A low stand for machine parts has a level top rail of 101.6 mm square tube on two legs of the same tube, and comes apart for transport. We need the plate that is welded under the rail at each leg and screws down onto the leg's own top plate. That plate is 101.6 mm along the rail and 170 mm across it, with four M8 threads at ±28 mm along and ±70 mm across. A part nest clamps round the rail, so nothing may stand up beside it. The worst load on one joint is 1,000 N down with 200 N m tipping the rail across its length. We need 240 a year.

The plate copies the outline below it, 101.6 × 170 mm, so it reaches 34 mm past the rail on both sides. That puts the screws outside the tube, where a key reaches them from above.

Tipping decides the screws. About the plate's far edge, 155 mm from the loaded pair, 200 N m pulls with 1.3 kN, or 0.65 kN on each M8, which is little.

I cut it from 12.7 mm S235 plate, which welds readily to the tube. The thickness takes a full countersink, 17.9 mm across and about 4.5 mm deep, with 8 mm of plain bore left under it. The heads then lie flush and clear the nest's clamps. They also leave about 10 mm to the rail's side, which is room for the weld.

CAD program (OpenSCAD, mm):

```openscad
// Bar flange.

$fn = 96;

eps = 0.01;

clear_m8 = 9;
sink = 2.24;  // head of an ISO 10642 screw over its thread
corner_r = 2;  // handled corners of cut plates
trestle_w = 101.6;
flange_l = 170;
flange_t = 12.7;
flange_screws = [for (x = [-28, 28], y = [-70, 70]) [x, y]];  // M8, sunk

module rounded_rectangle(w, l, r) {
    offset(r = r)
        square([w - 2 * r, l - 2 * r], center = true);
}

// Through hole with a 90 degree countersink, its head flush with z = t
module countersunk_hole(r, head_r, t) {
    rotate_extrude()
        polygon([
            [0, -eps],
            [r, -eps],
            [r, t - (head_r - r)],
            [head_r + eps, t + eps],
            [0, t + eps]
        ]);
}

module flange() {
    difference() {
        linear_extrude(height = flange_t)
            rounded_rectangle(trestle_w, flange_l, corner_r);
        for (p = flange_screws)
            translate(p)
                countersunk_hole(clear_m8 / 2, 8 * sink / 2, flange_t);
    }
}

flange();
```
